Two upright rods at each side of a camera cradle carry a horizontal tube, 25 mm across, on which the camera rides. The foot joins the rods to the tube.

From the tube's axis: a standard clamp half closes on the tube from below, 7 mm wide, stopping 0.25 mm short of the middle. Its two M3 x 35 screws come up 16.5 mm either side, with their heads 14 mm below the axis. The rods are 6 mm across, threaded M3 10 mm deep, and stand directly over the screws, starting 14 mm above the axis. Along the tube, the rods' centre line is 10 mm from the camera and 6 mm from the tube's end.

Each foot carries up to 33 N, and a tilting torque of 4.5 N m that reaches it through the rods. Two per aircraft: 1,000 a year.

The torque matters more than the weight: across rods 33 mm apart, 4.5 N m is 136 N up on one and down on the other. Threads and seats for that want metal, so the foot is milled from 8 mm 6061 plate. At 8 mm it leaves 6 mm to the camera and 2 mm to the tube's end.

The saddle stops 0.25 mm above the middle, so the screws squeeze the tube before the halves can touch. Each screw hole is clear up to 8 mm above the axis and tapped M3 for the upper 6 mm. The screws therefore tighten the clamp by themselves, and 7 mm of each stands out for a rod to be screwed down on its flat seat. No separate nuts or studs are needed.

Over the tube the outline rises to a 16 mm radius, which leaves 3.5 mm of metal where a flat top would leave 1.5 mm. Fillets of 4 mm blend it into the seats and stay clear of the rods.

CAD program (CadQuery, mm):

```python
"""Hanger foot. The clamp's screws are tightened into it; their ends stand out, and the rods are screwed down on them."""

import cadquery as cq

TUBE_D = 25
M3_HOLE = 3.2
CLAMP_H = 14  # from the tube's axis up to the rods' seats
CLAMP_W = 7
CLAMP_SCREW = 16.5  # from the tube's axis to each screw
CLAMP_GAP = 0.25  # each half stops this short of the middle, so that the screws squeeze the tube
CLAMP_RING = 15
WINDOW_R = 4
FOOT_T, FOOT_CROWN, FOOT_THREAD = 8, 16, 6
ON_Z = (True, False, False)


def foot_body():
    """A saddle for the cradle's tube, with a seat for a rod on each side; y is up."""
    above_gap = cq.Workplane("XY", origin=(0, CLAMP_GAP, 0))
    seats = above_gap.box(2 * CLAMP_SCREW + CLAMP_W, CLAMP_H - CLAMP_GAP, FOOT_T, centered=ON_Z)
    return (
        cq.Workplane("XY")
        .circle(FOOT_CROWN)
        .extrude(FOOT_T)
        .intersect(above_gap.box(3 * FOOT_CROWN, 2 * FOOT_CROWN, FOOT_T, centered=ON_Z))
        .union(seats)
        .edges("|Z")
        .filter(lambda corner: corner.Center().y > CLAMP_RING / 2 and abs(corner.Center().x) < CLAMP_SCREW)
        .fillet(WINDOW_R)
        .cut(cq.Workplane("XY").circle(TUBE_D / 2).extrude(FOOT_T))
    )


screws = cq.Workplane("XZ", origin=(0, 0, FOOT_T / 2)).pushPoints([(-CLAMP_SCREW, 0), (CLAMP_SCREW, 0)])
foot = (
    foot_body()
    .cut(screws.circle(M3_HOLE / 2).extrude(-(CLAMP_H - FOOT_THREAD)))
    .cut(screws.circle(1.5).extrude(-CLAMP_H))  # M3
)

result = foot
```
